- Keeps dishes from sliding on a serving robot's tray when it brakes at 1.3 m/s².
- It lies loose in the tray. The tray's flat floor is 391 x 276 mm inside its rounded foot, and the corners are rounded too.
- Four button-head screws stand on that floor, with heads 9.5 mm across and 2.75 mm high. From the tray's middle they lie 172 mm to each side, at 122 mm toward the robot and 10 mm away from it.
- Each tray carries up to 5 kg of crockery.
- Staff lift the mat out every night to wash it. Expect soup, grease and hot plates.
- 1200 a year.

Rubber grips by itself: braking at 1.3 m/s² asks for a friction of only 0.13, which it gives even when damp. A plain sheet without pattern is the easiest to wash, and it can be cut on a cheap steel-rule die, with all holes in one stroke.

The mat is 386 x 271 mm, which leaves 2.5 mm all round, so it lies flat and doesn't climb the tray's rounded foot. Its corners have an 18 mm radius.

Four 11 mm holes drop over the screw heads with 0.75 mm to spare. The heads then keep the mat from shifting, so it needs no glue and lifts out for washing.

At 1.5 mm it stays light and lies down by its own weight. The price is that the heads stand 1.25 mm above it. They lie near the sides, and leave 334 mm of flat width between them for dishes.

CAD program (build123d, mm):

```python
"""Tray mat."""

from build123d import *

SIDES = (1, -1)  # left, right
ARM_X = 172  # the tray's screws lie this far to each side of its middle
TRAY = (440, 325)
TRAY_R = 45
TRAY_SCREW_Y = (122, -10)
MAT_T, MAT_INSET, MAT_HOLE = 1.5, 27, 11


def holes(points, d):
    """Round holes as a sketch of their own, for the caller to cut."""
    with BuildSketch(mode=Mode.PRIVATE) as circles:
        with Locations(*points):
            Circle(d / 2)
    return circles.sketch


def panel(width, y, radius):
    """A rounded rectangle, centred across, between two values of Y."""
    with BuildSketch(mode=Mode.PRIVATE) as sketch:
        with Locations((0, sum(y) / 2)):
            RectangleRounded(width, abs(y[1] - y[0]), radius)
    return sketch.sketch


TRAY_SCREWS = [(s * ARM_X, y) for s in SIDES for y in TRAY_SCREW_Y]
MAT, MAT_R = tuple(size - 2 * MAT_INSET for size in TRAY), TRAY_R - MAT_INSET
outline = panel(MAT[0], (-MAT[1] / 2, MAT[1] / 2), MAT_R)
cuts = [holes(TRAY_SCREWS, MAT_HOLE)]
z = 0
thickness = MAT_T

with BuildPart() as piece:
    with BuildSketch(Plane.XY.offset(z)):
        add(outline)
        add(cuts, mode=Mode.SUBTRACT)
    extrude(amount=thickness, dir=(0, 0, 1))

result = piece.part
```
